- Keeps drips off a controller board on the open rear deck of a dosing machine. The bottle and pump stand behind it.
- Datum: the board's centre on the deck. The board is 160 x 90 mm, and its top is 9.6 mm above the deck.
- Leads arrive from the front at x = -47, -17, 13, 43 and 74, and from the left at y = -27, -13, 9 and 26. They are up to 4 mm thick and come in at heights up to 46 mm.
- The USB socket faces the rear at x = 15, just above the board. It must be usable with the hood on.
- The deck has M3 threads at x = ±89, y = ±44.
- Motor drivers on the board give off heat, and there is no fan.
- It must lift off without unplugging any lead. Five a year.

Liquid comes from above and behind, so the roof is closed and the leads' openings face front and left. The shell is 170 x 100 x 54 mm with 2 mm walls, which leaves 3 mm round the board.

Each place where leads arrive has its own slot, 10 mm wide and 49 mm high, open at the bottom. The hood therefore drops over connected leads, and the nine slots also let warm air out.

The USB window is 16 mm wide and starts 7 mm above the deck, so a puddle doesn't run in there. It can still creep in by the slots, which reach down to the deck, but the board's underside stands 8 mm above it. The window is closed below, so a USB plug must be pulled before the hood lifts off. That misses the need to lift it without unplugging any lead: the window must be open down to the deck at its full width, like the slots. A puddle can then creep in there too, but the board stands clear of it just the same. An awning reaches 12 mm out above the window and is twice as wide.

Four pillars at the corners stand partly outside the walls, clear of the board. Deep wells in them take countersunk M3 screws from above.

It is printed in PETG on its roof, so the slots are open upward and need no support.

The part in FreeCAD (millimetres):

```python
"""Hood. Keeps drips off the controller. Leads and air pass by slots in its front and left walls, away from the liquid; the USB window behind has a sill and an awning."""

import FreeCAD as App
import Part
from FreeCAD import Vector

RIGHT = Vector(1, 0, 0)
BACK = Vector(0, 1, 0)
SIDES = (-1, 1)
CLEAR = {3: 3.4, 4: 4.5, 5: 5.5}  # clearance holes, ISO 273 medium
HOOD, HOOD_T, HOOD_SLOT, PILLARS, PILLAR_D, PILLAR_SEAT = (170, 100, 54), 2, (10, 49), (178, 88), 12, 4
MCU_X, USB_W, USB_Z, AWNING = 15, 16, (7, 22), 12  # the microcontroller, and the window for its USB plug
SOCKETS = {"J3": ("Shuttle motor", 4, -17, -38, 0), "J4": ("Lift motor", 4, 13, -38, 0), "J5": ("Head motor", 4, 43, -38, 0),
           "J6": ("Pump motor", 4, -47, -38, 0), "J7": ("Shuttle home", 3, -74, -27, 90), "J8": ("Feed empty", 3, -74, -13, 90),
           "J9": ("Lift home", 3, 74, -27, 90), "J10": ("Tray present", 3, 74, -13, 90), "J11": ("Head home", 3, 74, 1, 90),
           "J12": ("Output full", 3, 74, 15, 90), "J13": ("Bottle low", 3, 74, 29, 90), "J14": ("Start", 2, -42, 23, 0)}  # JST XH: use, poles, x, y, turn
TERMINALS = {"J1": ("12 V in", -74, 26), "J2": ("Stop loop", -74, 9)}


def block(xs, ys, zs):
    return Part.makeBox(xs[1] - xs[0], ys[1] - ys[0], zs[1] - zs[0], Vector(xs[0], ys[0], zs[0]))


def about(size, middle=0):
    return middle - size / 2, middle + size / 2


def grid(across, along, x=0, y=0):
    return [(x + i * across / 2, y + j * along / 2) for i in SIDES for j in SIDES]


def prism(points, way):
    return Part.Face(Part.makePolygon(points + points[:1])).extrude(way)


wide, deep, high = HOOD
hood = block(about(wide), about(deep), (0, high))
hood = hood.makeFillet(3, [e for e in hood.Edges if e.BoundBox.ZLength > high / 2])
hood = hood.fuse([Part.makeCylinder(PILLAR_D / 2, high, Vector(x, y, 0)) for x, y in grid(*PILLARS)]).removeSplitter()
hood = hood.cut(block(about(wide - 2 * HOOD_T), about(deep - 2 * HOOD_T), (0, high - HOOD_T)))
for ref in ("J3", "J4", "J5", "J6", "J9"):
    hood = hood.cut(block(about(HOOD_SLOT[0], SOCKETS[ref][2]), (-deep / 2, 0), (0, HOOD_SLOT[1])))
for y in (SOCKETS["J7"][3], SOCKETS["J8"][3], *[y for _, _, y in TERMINALS.values()]):
    hood = hood.cut(block((-wide / 2, 0), about(HOOD_SLOT[0], y), (0, HOOD_SLOT[1])))

left, right = about(USB_W, MCU_X)
low, top = USB_Z
window = [Vector(left + 3, 0, low), Vector(right - 3, 0, low), Vector(right, 0, low + 3),
          Vector(right, 0, top), Vector(left, 0, top), Vector(left, 0, low + 3)]
hood = hood.cut(prism(window, BACK * deep))

awning = [Vector(MCU_X - USB_W, y, z) for y, z in (
    (deep / 2, top), (deep / 2 + AWNING, top), (deep / 2 + AWNING, top + HOOD_T), (deep / 2, top + HOOD_T + AWNING))]
hood = hood.fuse(prism(awning, RIGHT * (2 * USB_W))).removeSplitter()

hole = CLEAR[3] / 2
sink = 4 - hole  # depth of the 90 degree countersink
for x, y in grid(*PILLARS):
    hood = hood.cut(Part.makeCylinder(8 / 2, high, Vector(x, y, PILLAR_SEAT)))
    hood = hood.cut(Part.makeCone(hole, 4, sink, Vector(x, y, PILLAR_SEAT - sink)))
    hood = hood.cut(Part.makeCylinder(hole, PILLAR_SEAT - sink, Vector(x, y, 0)))

result = hood.removeSplitter()
Part.show(result)
```
